Design the still centre of a solvent bottle cap, which carries the lines and seals on a glass rim (25 mm bore or more, 34.8 mm outside) while a PP collar turns round it and clamps it with 350 N. From the underside of the collar's 2 mm top wall as datum, a 29.4 mm hole, coned out to 30.1 mm at the datum, takes the part once from below; the clear bore beneath is 35 mm, and the skirt ends 25 mm down and must miss a shoulder 24 mm under the rim. It accepts three lines, each a 3.175 mm tube pushed in with at most 20 N or an ISO 80369-7 male Luer slip, plus a flat-ended 1/4-28 fitting in a bought wire coil, 5.7 mm long, wound into a 7.53 x 0.907 mm thread; it meets acetonitrile, methanol and 121 °C steam, and 5,000 are made yearly.

Solvent touches this part all the time, so it is PTFE, which cannot be injection moulded. It is turned from rod, and the line ports are drilled and reamed on a mill.

A 30 mm lip and a 34 mm flange trap the collar's wall, with 0.4 mm of play. Under the flange, a bead with a crest 0.3 mm wide on a 30 mm circle puts the 350 N on 28 mm², or 12 MPa, enough to bed it onto the glass. The crest lies 3.8 mm below the datum, so the skirt misses the shoulder by 2.8 mm. A 23 mm spigot guides the part into the bore.

Each line port is a 4.3 mm Luer taper over a 3.03 mm land that squeezes the tube. The land is 1.8 mm long to keep the push low, with a funnel at each end.

The fitting seals on a flat floor 6.4 mm down, below the coil's end. A 1.1 mm relief above the floor, longer than one pitch, lets the thread finish at full depth.

The model, in CadQuery:

```python
"""Insert; its origin is the middle of its top face, 3.9 mm above the brief's datum, on which the flange bears."""

from math import cos, radians, sin, tan
import cadquery as cq

top_wall = 2  # gives way to the lip as it snaps through, and is the spring that keeps the seal loaded
hole_d = 29.4  # the lip overlaps it by 0.3 a side and stretches it by 1.5% on its way through
lip_d, lip_h, lip_chamfer = 30, 1.5, 0.5
end_play = 0.4  # between lip and collar, so that the collar turns freely
neck_d = hole_d - 0.25
neck_h = top_wall + end_play
flange_d, flange_h = 34, 3
bead_d, bead_w, bead_h = 30, 0.3, 0.8
spigot_d, spigot_h, spigot_chamfer = 23, 8, 0.5  # enters the neck's bore of 25 or more
edge_break, root_radius = 0.3, 0.76
flange_z = -lip_h - neck_h
under_z = flange_z - flange_h
seal_z = under_z - bead_h
insert_h = spigot_h - seal_z
port_r, port_spread = 7.6, 99
port_places = [(port_r * sin(radians(a)), port_r * cos(radians(a))) for a in (-port_spread, 0, port_spread)]
luer_d = 4.3
luer_taper, luer_end_d = 0.06, 3.8
luer_depth = (luer_d - luer_end_d) / luer_taper
bore_d, bore_h = 3.03, 1.8  # reamed land that seals on the 3.175 tube, short enough to push through by hand
funnel_angle = 30  # included; a funnel at each end of the land leads the tube in
funnel_h = (luer_end_d - bore_d) / 2 / tan(radians(funnel_angle / 2))
socket_depth = insert_h - bore_h - 2 * funnel_h
vent_place = (0, -5.8)
sti_d = 7.53
vent_sink_d = 7.6
vent_depth = 6.4  # the floor on which a fitting seals
relief_d, relief_h = 7.6, 1.1  # the thread runs out into it at full depth, so no turn of the coil is pinched
sti_depth = vent_depth - relief_h
passage_d, floor_h = 1.5, 3  # through the floor; smaller than a 1/16 or 1/8 in tube
outlet_d, point_angle = 3, 118  # drilled from below to meet the passage
outlet_z = -vent_depth - floor_h
point_h = (outlet_d - passage_d) / 2 / tan(radians(point_angle / 2))

port = (
    cq.Workplane("XZ")
    .polyline([(0, 0), (0, -insert_h), (luer_end_d / 2, -insert_h), (bore_d / 2, funnel_h - insert_h), (bore_d / 2, -socket_depth - funnel_h),
               (luer_end_d / 2, -socket_depth), (luer_end_d / 2, -luer_depth), (luer_d / 2, 0)])
    .close()
    .revolve()
)
vent = (
    cq.Workplane("XZ")
    .polyline([(0, 0), (0, -insert_h), (outlet_d / 2, -insert_h), (outlet_d / 2, outlet_z - point_h), (passage_d / 2, outlet_z),
               (passage_d / 2, -vent_depth), (relief_d / 2, -vent_depth), (relief_d / 2, -sti_depth), (sti_d / 2, -sti_depth),
               (sti_d / 2, (sti_d - vent_sink_d) / 2), (vent_sink_d / 2, 0)])
    .close()
    .revolve()
)
body = (
    cq.Workplane("XZ")
    .lineTo(0, -insert_h)
    # spigot
    .lineTo(spigot_d / 2 - spigot_chamfer, -insert_h)
    .lineTo(spigot_d / 2, -insert_h + spigot_chamfer)
    .lineTo(spigot_d / 2, under_z - root_radius)
    .tangentArcPoint((root_radius, root_radius))
    # bead
    .lineTo((bead_d - bead_w) / 2 - root_radius, under_z)
    .tangentArcPoint((root_radius, -root_radius))
    .lineTo((bead_d - bead_w) / 2, seal_z)
    .lineTo((bead_d + bead_w) / 2, seal_z)
    .lineTo((bead_d + bead_w) / 2, under_z - root_radius)
    .tangentArcPoint((root_radius, root_radius))
    # flange
    .lineTo(flange_d / 2 - edge_break, under_z)
    .lineTo(flange_d / 2, under_z + edge_break)
    .lineTo(flange_d / 2, flange_z)
    # neck and lip
    .lineTo(neck_d / 2, flange_z)
    .lineTo(neck_d / 2, -lip_h)
    .lineTo(lip_d / 2, -lip_h)
    .lineTo(lip_d / 2, -lip_chamfer)
    .lineTo(lip_d / 2 - lip_chamfer, 0)
    .close()
    .revolve()
)
for x, y in port_places:
    body = body.cut(port.translate((x, y, 0)))

result = body.cut(vent.translate((*vent_place, 0)))
```
